The neck through which a drone's 10 L spray tank is filled by can or hose.

- Datum: the tank's flat face, z outward from it, with the opening's axis as centre.
- The tank is HDPE, 3 mm thick, with a round opening of 86 mm. The joint must be tight for good.
- A screw cap with an M108 x 3 thread, engaging from z 14 to 25. Its 2 mm flat seal, 95 to 104.9 across, meets the rim at z 27. The cap is up to 117 across and reaches down to z 5.
- A rubber tether, 13 mm wide, keeps the cap. Its eye turns on an M3 x 25 screw with a lock nut, at y -66, z 7, parallel to x.
- Loads: a hand-tight cap and sloshing liquid; farm chemicals and sun.
- 1,200 a year.

The tank is HDPE, and little sticks to that except HDPE itself. So I mould the neck in the same plastic and weld it on by hot plate. A flange 118 mm across and 3 thick gives a broad ring of weld round the opening. A short collar, 85.4 across, drops into the 86 mm hole and centres the neck while it is soft.

The wall rises to z 27 and ends in a flat rim, 98 to 102.8 across, inside the seal's width. The bore is 80 mm at the collar, wide enough for a can.

The M108 x 3 thread is cut after moulding. It starts 0.8 mm lower than the cap engages, so that the seal is squeezed before the thread runs out.

For the tether two lugs stand on a tab of the flange, 13.4 mm apart, with a 3.2 mm hole through both. They begin 61 mm from the axis, clear of the turning cap.

CAD program (CadQuery, mm):

```python
"""Filler neck."""

import cadquery as cq

DRAFT = 1  # mouldings
FILLER_HOLE = 86
NECK_THREAD = 108
NECK_RUN = (14, 25)
NECK_TOP = 27
NECK_FLANGE = (118, 3)
TETHER_PIN = (-66, 7)
TETHER_WIDTH = 13


def neck_moulding():
    (d, thick), r, (y, z) = NECK_FLANGE, NECK_THREAD / 2, TETHER_PIN
    neck = (
        cq.Workplane("XZ")
        .polyline([
            (d / 2, 0), (d / 2, thick), (r + 0.13, thick), (r - 0.07, NECK_RUN[1] - 1.5),
            (r - 2.5, NECK_RUN[1]), (r - 2.6, NECK_TOP), (r - 5, NECK_TOP),
            (r - 5.3, thick), (FILLER_HOLE / 2 - 3, thick),
            (FILLER_HOLE / 2 - 2.6, -5), (FILLER_HOLE / 2 - 0.7, -5), (FILLER_HOLE / 2 - 0.3, 0),
        ])
        .close()
        .revolve(360, (0, 0, 0), (0, 1, 0))
    )
    tab = cq.Workplane("XY").box(20, -r - (y - 5), thick, centered=(True, False, False)).translate((0, y - 5, 0))
    inner = TETHER_WIDTH / 2 + 0.2
    lugs = (
        cq.Workplane("XY", origin=(0, 0, thick))
        .pushPoints([(side * (inner + 10) / 2, y) for side in (-1, 1)])
        .rect(10 - inner, 10)
        .extrude(z + 3.6 - thick, taper=DRAFT)
    )
    return neck.union(tab).union(lugs)


def neck_holes():
    return cq.Workplane("YZ", origin=(-11, 0, 0)).center(*TETHER_PIN).circle(3.2 / 2).extrude(22)


result = neck_moulding().cut(neck_holes())
```
